- The floor between the two fingers of a gripper. Things pushed deep into the grip land on it, and it closes the middle of the slot in which the fingers' cranks move.
- Datum: gripper axis, z from the robot's flange, x along the jaws' opening.
- The gripper's body has two cheeks, each 4.8 mm thick, with a slot of 20.4 mm between them. Their tops are level at z = 99 for about 10 mm either side of the axis.
- A 4 mm pin crosses both cheeks at x = 0, z = 91.
- Above z = 85, cranks and worm wheels keep outside x = ±17; finger links pass 15.15 mm either side of the middle.
- Load: a 5 kg object resting on it, 49 N.
- Two a year; it gets scratched and is replaced.

This piece is meant to wear in place of the aluminium round it, so it is nylon. PA12 powder printing makes a pair a year without any tool.

A plate 20 × 29 mm and 2.5 mm thick lies across both cheeks. The 49 N go straight down into them, and the pin only keeps the pad from falling out. The plate is narrower than the space between the finger links.

Below it a tongue, 20 mm thick and 32 mm long, fills the slot down to z = 86. Powder printing holds about ±0.3 mm, so the tongue comes out at 20.3 mm at most and goes into the slot by hand; one of 20.2 mm could come out 0.1 mm too thick. It stops the pad from twisting and keeps crumbs out of the slot's middle, and at x = ±16 it stays clear of the cranks and wheels. Its upper corners are bevelled.

Two grooves, 1.6 mm wide and 1 mm deep, leave three ribs on top. The pin's hole is 5 mm, and the pad comes off once the pin is driven out. A hole of 4.1 mm could come out at 3.8 mm, too small for the pin. It can also lie 0.3 mm too high or too low under the plate, so it must come out at 4.6 mm or more; from 5 mm it comes out at 4.7 mm at least. The pin carries none of the 49 N, so its play does no harm: even with a hole of 5.3 mm that lies 0.3 mm off the middle, the tongue's ends reach only x = ±16.95.

The model, in CadQuery:

```python
"""Palm pad."""

import cadquery as cq

TOP = 99
WIDTH = 30
SLOT = 20.4
PIN = 4

PAD_PIN = (0, TOP - 8)

body = (
    cq.Workplane("XZ")
    .polyline([(-16, TOP - 13), (16, TOP - 13), (16, TOP - 5), (11, TOP), (-11, TOP), (-16, TOP - 5)])
    .close()
    .extrude(SLOT / 2 - 0.2, both=True)  # goes in even if it is printed 0.3 mm too thick
)

plate = (
    cq.Workplane("XY", origin=(0, 0, TOP))
    .rect(20, WIDTH - 1)
    .extrude(2.5)
    .edges("|Z")
    .fillet(3)
)

# two grooves leave three ribs
grooves = (
    cq.Workplane("XY", origin=(0, 0, TOP + 1.5))
    .pushPoints([(-3.6, 0), (3.6, 0)])
    .rect(1.6, WIDTH)
    .extrude(1)
)

pin_hole = (
    cq.Workplane("XZ")
    .center(*PAD_PIN)
    .circle((PIN + 1) / 2)  # room for the print's 0.3 mm in size and in height
    .extrude(WIDTH / 2, both=True)
)

result = body.union(plate).cut(grooves).cut(pin_hole)
```
